This is the skeleton of a robot ray's flapping fin, under a cloth skin in sea water: stiff at the root, yielding aft so that a wave runs back; ten a year. With x aft from the nose and y out from the centreline, the skin's edges lie at x = 262/846 for y = 300, 330/738 for 450, 391/681 for 580, 466/655 for 700, 546/651 for 790 and 657/668 for 876. Brackets on a bar ending at y = 379 take M4 screws at y = 392, x = 362, 382, 428, 448, 464, 484, and pass on 20 N m; 2 mm doublers are glued on both faces from x = 419 to 494 at the root, tapering out to y = 690; a 22 mm sleeve and its pin on x = 405 need room out to y = 559. M3 pairs hold skin pads at (540, 432), (522, 535), (545, 645), 14 mm apart in x, and edge supports at y = 470 ± 10, 598 ± 9.2 and 722 ± 8, 20 to 22 mm behind the edge.

A flat spring that lives in water and is cut ten times a year suits 3 mm phenolic laminate, routed in one piece.

At the bracket screws the doublers make the stack 7 mm thick. Over 75 mm less four holes that is 57 × 7²/6 = 465 mm³, and 20 N m gives 43 MPa, even without the strip ahead of the sleeve.

A 26 mm slot on x = 405 clears the sleeve by 2 mm each side and runs out to y = 564. Behind the leading spar the plate becomes four branches, 44 mm wide at the innermost and 16 mm at the outermost, each narrowing to half at the rear. They soften toward the tail, which is where the wave must grow.

An 11 mm strip holds the skin's trailing edge. It is cut through once between branches, so each bends by itself. A heel carries it inboard to y = 305. The windows have rounded corners for the cutter and against cracks.

The model, in CadQuery:

```python
"""Fin plate."""

import cadquery as cq

ROOT_Y = 215  # the shells end here and the fins begin
BAND = 25  # thickness of the root former, on which the skin's hem lies
ROOT_LE, ROOT_TE = 220, 916  # where the shells' inside meets the root
FIN = ((ROOT_Y + BAND, ROOT_LE, ROOT_TE, 54), (300, 262, 846, 43), (370, 298, 787, 33), (450, 330, 738, 24), (580, 391, 681, 14),
       (700, 466, 655, 8), (790, 546, 651, 4), (850, 618, 660, 2), (876, 657, 668, 1))


def bending(rows):
    """Curvature at each row of the fair curves through them, as a batten takes it."""
    out = [[0.0] * len(rows[0]) for _ in rows]
    for _ in range(40):
        for k in range(1, len(rows) - 1):
            a, b = rows[k][0] - rows[k - 1][0], rows[k + 1][0] - rows[k][0]
            out[k] = [(6 * ((r - q) / b - (q - p) / a) - a * m - b * n) / (2 * (a + b)) for p, q, r, m, n in zip(*rows[k - 1:k + 2], out[k - 1], out[k + 1])]
        out[0], out[-1] = out[1], out[-2]
    return out


def between(rows, s):
    """The row at station s, on fair curves through the rows."""
    k = max([0] + [i for i in range(len(rows) - 1) if rows[i][0] <= s])
    h = rows[k + 1][0] - rows[k][0]
    t = (s - rows[k][0]) / h
    return [(1 - t) * p + t * q - h * h * t * (1 - t) * ((2 - t) * m + (1 + t) * n) / 6 for p, q, m, n in zip(*rows[k:k + 2], *bending(rows)[k:k + 2])][1:]


def stations(first, last, count):
    return [first + (last - first) * k / count for k in range(count + 1)]


FRONT_Y = 265
PIVOT_X = 405
LINE_Y = 365  # the root line, through pivot and knuckle
ARM_R = (29, 46)
PIN_R = 255
BAR_Y = LINE_Y + 8
BAR_T = 6
SLEEVE_Y = (LINE_Y - 17, LINE_Y + 141)
SLEEVE_D = 22
FIN_T, DOUBLER_T, FIN_ROOT = 3, 2, BAR_Y + BAR_T + 1
BRACKET_L, BRACKET_PITCH, BRACKET_HOLE = 34, 20, 13
BRACKETS = ((PIVOT_X - 33, FIN_T / 2), (PIVOT_X + 33, FIN_T / 2 + DOUBLER_T), (PIVOT_X + 69, FIN_T / 2 + DOUBLER_T))  # x of each pair, and half of what lies between them
SPAR = ((432, 505), (535, 504), (645, 522), (750, 562), (835, 622))  # y and rear edge of the fin plate's leading spar
BRANCHES = ((432, 22), (535, 15), (645, 11), (750, 8))  # y and half width of the fin plate's branches
SUPPORTS = ((470, 50, 40), (598, 46, 36), (722, 40, 36))  # leading-edge supports: y, width, depth
PADS = ((540, 432, 56), (522, 535, 48), (545, 645, 40))  # x, y, size
PAD_PITCH = 14
CLEAR = {3: 3.4, 4: 4.5, 5: 5.5, 6: 6.6}


def leading(y):
    return between(FIN, y)[0]


def trailing(y):
    return between(FIN, y)[1]


def spar(y):
    """The rear edge of the fin plate's leading spar."""
    return between(SPAR, y)[0]


def support_screws(y, width, depth):
    return [(leading(y + s) + depth / 2 + 2, y + s) for s in (-width / 5, width / 5)]


def pad_screws(x, y, size):
    return [(x + s * PAD_PITCH / 2, y) for s in (-1, 1)]


ROOT_TRAVEL = [FRONT_Y + ARM_R[1] - SLEEVE_Y[0] + 1, FRONT_Y + PIN_R - SLEEVE_Y[1] - 1]
NOTCH, NOTCH_END = SLEEVE_D / 2 + 2, FRONT_Y + PIN_R + 8 - ROOT_TRAVEL[0]  # room for the sleeve, and for the crank pin as the root slides inboard
ROOT_END = BRACKETS[-1][0] + BRACKET_L / 2 + 4


def bracket_screws(*brackets):
    return [(x + s * BRACKET_PITCH / 2, BAR_Y + BAR_T + BRACKET_HOLE) for x, _ in brackets for s in (-1, 1)]


def make_fin_plate():
    strip, heel, tip = 11, 305, FIN[-1][0] - 2
    first, half = BRANCHES[0]
    inboard = [(trailing(heel), heel), (trailing(heel) - 16, heel - 3), (690, first - 12), (ROOT_END + 20, first - half), (ROOT_END, FIN_ROOT), (PIVOT_X + NOTCH, FIN_ROOT),
               (PIVOT_X + NOTCH, NOTCH_END), (PIVOT_X - NOTCH, NOTCH_END), (PIVOT_X - NOTCH, FIN_ROOT), (leading(FIN_ROOT), FIN_ROOT)]
    outline = (
        cq.Workplane("XY")
        .spline([(leading(y), y) for y in stations(FIN_ROOT, tip, 16)])
        .lineTo(trailing(tip), tip)
        .spline([(trailing(y), y) for y in stations(tip, heel, 16)])
    )
    for x, y in inboard[1:]:
        outline = outline.lineTo(x, y)
    # the inboard corners are rounded, but not where they meet the leading and trailing edges
    corners = cq.selectors.BoxSelector((PIVOT_X - NOTCH - 1, heel - 4, -1), (trailing(heel) - 15, NOTCH_END + 1, FIN_T + 1))
    plate = outline.close().extrude(FIN_T).edges("|Z").edges(corners).fillet(6)

    for (a, a_half), (b, b_half) in zip(BRANCHES, (*BRANCHES[1:], (835, 0))):  # windows between branches that taper aft
        front, rear = stations(a + a_half, b - b_half, 2), stations(a + a_half / 2, b - b_half / 2, 2)
        front, rear = [(spar(y), y) for y in front], [(trailing(y) - strip, y) for y in rear]
        window = (
            cq.Workplane("XY")
            .moveTo(*front[2])
            .threePointArc(front[1], front[0])
            .lineTo(*rear[0])
            .threePointArc(rear[1], rear[2])
            .close()
            .extrude(FIN_T)
            .edges("|Z")
            .fillet(4 if a == BRANCHES[-1][0] else 12)
        )
        # the trailing edge is split, so that each branch bends by itself
        split = cq.Workplane("XY").center(*rear[1]).rect(40, 8).extrude(FIN_T)
        plate = plate.cut(window).cut(split)

    heel_window = (
        cq.Workplane("XY")
        .moveTo(726, first - 18)
        .lineTo(trailing(365) - 22, 365)
        .lineTo(trailing(first - 18) - 16, first - 18)
        .close()
        .extrude(FIN_T)
        .edges("|Z")
        .fillet(3)
    )
    screws = [p for row in SUPPORTS for p in support_screws(*row)] + [p for row in PADS for p in pad_screws(*row)]
    return (
        plate.cut(heel_window)
        .faces(">Z")
        .workplane(origin=(0, 0, FIN_T))
        .pushPoints(bracket_screws(*BRACKETS))
        .hole(CLEAR[4])
        .pushPoints(screws)
        .hole(CLEAR[3])
    )


result = make_fin_plate()
```
